Please design the socket that fixes a leg under two diagonally opposite corners of a drone's frame.

Origin on the frame's underside, below the middle of a 40 mm wide beam's end; x outward along the aircraft, y outward along the beam, z up. The underside is flat over the beam; just past the beam's end the arm's hinge block hangs 1 mm lower. Two M5 bolts come down through it at (13, -10) and (-13, -30) and end 6 mm below.

The leg is an 18 mm aluminium tube. Its top is centred at (-4.3, -9.8, -8.7), and it runs down and out along (0.28, 0.39, -0.88). A 4.2 mm hole crosses it 16 mm from the top, along (0, 0.91, 0.41), for an M4 bolt. Further down the leg bends back to a foot at (-10, 105, -267). From the foot's inner end a strut of the same tube rises inward at 38 degrees and is clamped under the frame.

Take the worst landing as the whole 30 kg on one foot, 300 N. Mud, rain and frost are normal. 200 a year.

The leg leaves at a compound angle, which would mean an angled set-up on a mill or slides in a mould. At 200 a year I print it in PA12 powder, where the angle makes no difference.

A plate 40 x 40 mm and 12 mm thick lies under the beam. The leg enters a 28 mm barrel with an 18.2 mm bore, 26 mm deep, so there are 4.9 mm of wall round it. Bosses lengthen the cross bolt's seat to 11.8 mm of nylon in all. The leg leans out by 24 degrees and the strut holds its foot in, so 300 N under the foot pushes up the leg with 300 x cos 38 / cos (38 + 24) = 504 N. If the bolt alone took that, it would press with 504 / (4 x 11.8) = 10.7 MPa, about a quarter of the 45 MPa or so at which printed PA12 yields.

Nylon creeps under a tight screw, so the M5 bolts go into headed brass inserts. Each head is sunk 1.3 mm, flush with the plate, and bears on the frame. The bolt's clamping force then runs from metal to metal.

The part in build123d (millimetres):

```python
"""Leg socket A."""

import functools
import math
from build123d import *

CLEAR = {3: 3.4, 4: 4.5, 5: 5.5, 6: 6.6}  # clearance holes
HEADED_INSERT = (6.4, 9.5, 8.7, 1.3)  # heat-set M5: hole, length, head, head's height
SHEET = 2
LEAD_IN = 0.5
ARM_Z = 302
BOX_H = 40
DECK_LO = ARM_Z - BOX_H / 2 - SHEET
BEAM_X, BEAM_END = 298, 140
KNUCKLE_BOLTS = ((13, -10), (-13, -30))  # from the middle of the beam's end
SPIGOT_L = 40
LEG_R = 54
LEG_SEAT_D = 18.2
FOOT_Y = 245
FOOT_D = 27
LEG_LEAN, LEG_RAKE, LOOP_X, LOOP_RISE, LEG_BOLT = 24, 16.5, 305, 222, 16
SOCKET_D = 28
SOCKET_L = 26
DOWN = (Align.CENTER, Align.CENTER, Align.MAX)


def sin(degrees):
    return math.sin(math.radians(degrees))


def cos(degrees):
    return math.cos(math.radians(degrees))


def facing(point, way):
    """The place of a screw, nut or hole whose own z points along way."""
    return Plane(origin=point, z_dir=way).location


def drill(places, d, depth):
    """Flat-bottomed holes that start at each place and run against its z."""
    with Locations(*places):
        Cylinder(d / 2, depth, align=DOWN, mode=Mode.SUBTRACT)


def cross_drill(places, d, length):
    with Locations(*places):
        Cylinder(d / 2, length, mode=Mode.SUBTRACT)


def lead_in(places, d):
    """Chamfers the mouths of holes."""
    with Locations(*places):
        Cone(d / 2 - LEAD_IN, d / 2 + LEAD_IN, 2 * LEAD_IN, align=DOWN, mode=Mode.SUBTRACT)


FOOT_Z = FOOT_D / 2
LOOP_KNEE = (LOOP_X + LEG_R * cos(LEG_RAKE), LEG_R + LEG_R * sin(LEG_RAKE))
LOOP_TOP = (LOOP_KNEE[0] - LOOP_RISE * sin(LEG_RAKE), LOOP_KNEE[1] + LOOP_RISE * cos(LEG_RAKE))
LEG_HEAD = Pos(*LOOP_TOP) * Rot(0, 0, LEG_RAKE)  # y up the tube, z along its bolt


def leg_place(sx, sy, lean=LEG_LEAN):
    """x outward along the foot, y up a tube that leans in from it."""
    along, up = Vector(sx, 0, 0), Vector(0, -sy * sin(lean), cos(lean))
    return Plane((0, sy * FOOT_Y, FOOT_Z), x_dir=along, z_dir=along.cross(up)).location


SOCKET_PLATE, SOCKET_BOSS = 12, SOCKET_D + 2


@functools.cache
def make_leg_socket_a():
    """For the front left and rear right corner; its origin is under the middle of the beam's end."""
    head = Pos(-BEAM_X, -BEAM_END, -DECK_LO) * leg_place(1, 1) * LEG_HEAD
    with BuildPart() as socket:
        with Locations(head * facing((0, 8, 0), (0, 1, 0))):
            Cylinder(SOCKET_D / 2, SOCKET_L + 8, align=DOWN)
        with Locations(head * Pos(0, -LEG_BOLT)):
            Cylinder(5.5, SOCKET_BOSS)
        split(bisect_by=Plane.XY.offset(-2), keep=Keep.BOTTOM)
        with BuildSketch():
            with Locations((0, -SPIGOT_L / 2)):
                RectangleRounded(BOX_H, SPIGOT_L, 4)
        extrude(amount=-SOCKET_PLATE)
        mouth = head * facing((0, -SOCKET_L, 0), (0, -1, 0))
        drill([mouth], LEG_SEAT_D, SOCKET_L)
        lead_in([mouth], LEG_SEAT_D)
        cross_drill([head * Pos(0, -LEG_BOLT)], CLEAR[4], SOCKET_BOSS)
        hole, length, insert_head, high = HEADED_INSERT
        for d, depth in ((hole, length + 1), (insert_head, high)):
            drill([Pos(*spot) for spot in KNUCKLE_BOLTS], d, depth)
    return socket.part


result = make_leg_socket_a()
```
